On a driverless cart the left drive wheel throws up mop water beside open electronics, and the floor is split at the wheels, so one part must shield the wheel and bridge the gap, with about 75 N m of bending. In mm from the midpoint between the wheels on the ground (x to the tail, y outward, z up), the floor's top is z = 105, it is open from x = −36 to 46 and, beyond y = 176, from x = −92 to 118, the wheel is 160 in diameter, spans y = 230 to 270 and rises 13, and a buffer strikes upward at (0, 216, 179) with up to 620 N. A motor cover meets it at y = 170 (inside x = −37 to 47, up to z = 131), 25 square posts pass at (210, 250) and stand on top at (333, 250), a 13 mm spanner reaches a screw on the axis y = 216, z = 145 from behind, the outer skin's inside is at y = 298 with a rounded tail corner, and M4 units sit on top at (−52 and 72, 212), (120 and 300, 190.5) and (199 and 261, 218); 200 a year.

A flat shield would keep the water out but carry little. Folded from 3 mm S235 into a roof, an inner wall and two end walls, the same sheet becomes a girder welded to both floor plates. The weakest place is above the motor cover's opening, where 51 mm of wall remains. Even that strip alone sees 75,000 / (3 × 51² / 6) = 58 MPa.

The roof's underside at z = 179 meets the buffer and leaves 6 mm over the raised wheel. The outer side stays open, so that the wheel can come off. The roof ends at y = 292, and is trimmed to 284 at the tail to follow the skin's corner.

Laser cutting also makes the post's square opening, a 22 mm hole for the spanner and six holes for M4 threads. The corners where bends meet are relieved, so the sheet folds without tearing. Left at that, spray still gets through to the electronics: both upper inner corners stay open by 9 mm, with a 0.5 mm slit below each, and so do the spanner's 22 mm hole and a gap of 6 mm, up to about 10 at the tail, between the outer edges and the skin. So an 8 mm steel cube is welded into each corner, 1 mm below the sheet's outer faces to leave room for the weld, and a seam weld closes each slit. A rubber plug closes the 22 mm hole, pressed in once the screw is set. A rubber lip stands out 12 mm and so touches the skin even at the tail; it is glued after coating under the roof's outer edge and down those of both end walls. The part is powder coated with the frame.

CAD program (build123d, mm):

```python
"""Left wheel house, from the brief's datum, but with y to the cart's right: this part's outward side is -y."""

from build123d import *

SIDES = (-1, 1)  # left, right
CORNER = 8  # the steel cube that closes an upper inner corner
PLAY = 0.4  # where a cut or printed piece lies in another
CHASSIS_Z = 100
PLATE = 5
CHASSIS_TOP = CHASSIS_Z + PLATE
TUBE = 25
TUBE_R = 4
RAIL_Y = 250
POST_X = (-205, 210)
HOUSE_T, HOUSE_X, HOUSE_Y, HOUSE_TAIL_Y, ROOF = 3, (-100, 357), (170, 292), 284, 182  # a wheel house covers one rocker, its wheel and its spring
TUNNEL_X, TUNNEL_TOP = (-40, 50), 134
DRIVE_Y = 210
DRIVE_T = 12
SPRING_Y, SPRING_Z = DRIVE_Y + DRIVE_T / 2, 145
PRELOAD_ACCESS = 22
SERVO_X, SERVO_Y, SERVO_EARS = 10, 212, 124
DUCT_X = 210
DUCT_Y = 190.5
DUCT_HOLES = (-90, 90)
JUNCTIONS = [(-150, -215, CHASSIS_TOP), (230, -218, ROOF)]
JUNCTION_EARS = 62
SPRING_AXES = [Plane((0, s * SPRING_Y, SPRING_Z), x_dir=(0, 1, 0), z_dir=(1, 0, 0)) for s in SIDES]
SUBTRACT = Mode.SUBTRACT


def about(size, middle=0):
    return middle - size / 2, middle + size / 2


def lengthwise(span, at):
    """Two ears along x."""
    return [(at[0] + s * span / 2, at[1]) for s in SIDES]


def block(xs, ys, zs, mode=Mode.ADD):
    with Locations((min(xs), min(ys), min(zs))):
        Box(*(abs(b - a) for a, b in (xs, ys, zs)), align=Align.MIN, mode=mode)


def boss(d, zs, at=((0, 0),), on=Plane.XY, mode=Mode.ADD):
    with Locations(on), Locations(*[(x, y, sum(zs) / 2) for x, y in at]):
        Cylinder(d / 2, abs(zs[1] - zs[0]), mode=mode)


def hole(d, zs, at=((0, 0),), on=Plane.XY):
    boss(d, zs, at, on, SUBTRACT)


def outline(corners, on=Plane.XY):
    """A sketch through corners (x, y), or (x, y, radius) where they are round."""
    with BuildSketch(on) as sketch:
        with BuildLine():
            FilletPolyline([c[:2] for c in corners], radius=[c[2] if len(c) > 2 else 0 for c in corners], close=True)
        make_face()
    return sketch.sketch


def raise_to(sketch, height, mode=Mode.ADD):
    extrude(sketch, height, dir=(0, 0, 1), mode=mode)


def slab(size, r, zs, at=((0, 0),), on=Plane.XY, mode=Mode.ADD):
    with BuildSketch(on.offset(zs[0])) as sketch:
        with Locations(*at):
            RectangleRounded(*size, r)
    extrude(sketch.sketch, zs[1] - zs[0], mode=mode)


SERVO_SCREWS = [place for s in SIDES for place in lengthwise(SERVO_EARS, (SERVO_X, s * SERVO_Y))]
DUCT_SCREWS = [(DUCT_X + x, s * DUCT_Y) for s in SIDES for x in DUCT_HOLES]
NOSE_BOX_SCREWS, TAIL_BOX_SCREWS = (lengthwise(JUNCTION_EARS, at) for at in JUNCTIONS)


def arched(xs, top):
    """The section of a folded cover that stands on the chassis."""
    return [(xs[1], CHASSIS_TOP), (xs[1], top, HOUSE_T), (xs[0], top, HOUSE_T), (xs[0], CHASSIS_TOP)]


HOUSE_TAPS = [(x, abs(y)) for x, y in SERVO_SCREWS[:2] + DUCT_SCREWS[:2] + TAIL_BOX_SCREWS]


def make_right_wheel_house():
    """Keeps the spray off the electrics, and is the girder that ties both chassis plates together."""
    (front, rear), (inner, outer), relief = HOUSE_X, HOUSE_Y, 3 * HOUSE_T
    with BuildPart() as part:
        for wall, mode in ((0, Mode.ADD), (HOUSE_T, SUBTRACT)):
            with BuildPart(mode=mode) as box:
                block((front + wall, rear - wall), (inner + wall, outer), (CHASSIS_TOP, ROOF - wall))
                fillet(box.faces().sort_by(Axis.Z)[-1].edges().sort_by(Axis.Y)[:-1], 2 * HOUSE_T - wall)
        for x, end in zip(HOUSE_X, SIDES):  # a relief where the bends meet, and the cube welded into it; the sheet's 0.5 slit below is drawn welded shut
            block(about(2 * relief, x), about(2 * relief, inner), (ROOF - relief, ROOF), SUBTRACT)
            block((x - end * relief, x - end * (relief - CORNER)), (inner + relief - CORNER, inner + relief), (ROOF - relief, ROOF - relief + CORNER))
        raise_to(outline([(rear, HOUSE_TAIL_Y), (rear, outer), (rear - 4 * relief, outer), (rear - relief, HOUSE_TAIL_Y)]), ROOF, SUBTRACT)
        extrude(outline(arched((TUNNEL_X[0] + HOUSE_T, TUNNEL_X[1] - HOUSE_T), TUNNEL_TOP - HOUSE_T), Plane.XZ.offset(-inner)), HOUSE_T, dir=(0, 1, 0), mode=SUBTRACT)
        slab((TUBE + PLAY,) * 2, TUBE_R, (ROOF - HOUSE_T, ROOF), [(POST_X[1], RAIL_Y)], mode=SUBTRACT)
        hole(PRELOAD_ACCESS, (rear - HOUSE_T, rear), on=SPRING_AXES[1])  # a rubber plug closes it once the screw is set
        hole(4, (ROOF - HOUSE_T, ROOF), HOUSE_TAPS)
    return part.part


with BuildPart() as part:
    add(make_right_wheel_house())
    mirror(about=Plane.XZ, mode=Mode.REPLACE)

result = part.part
```
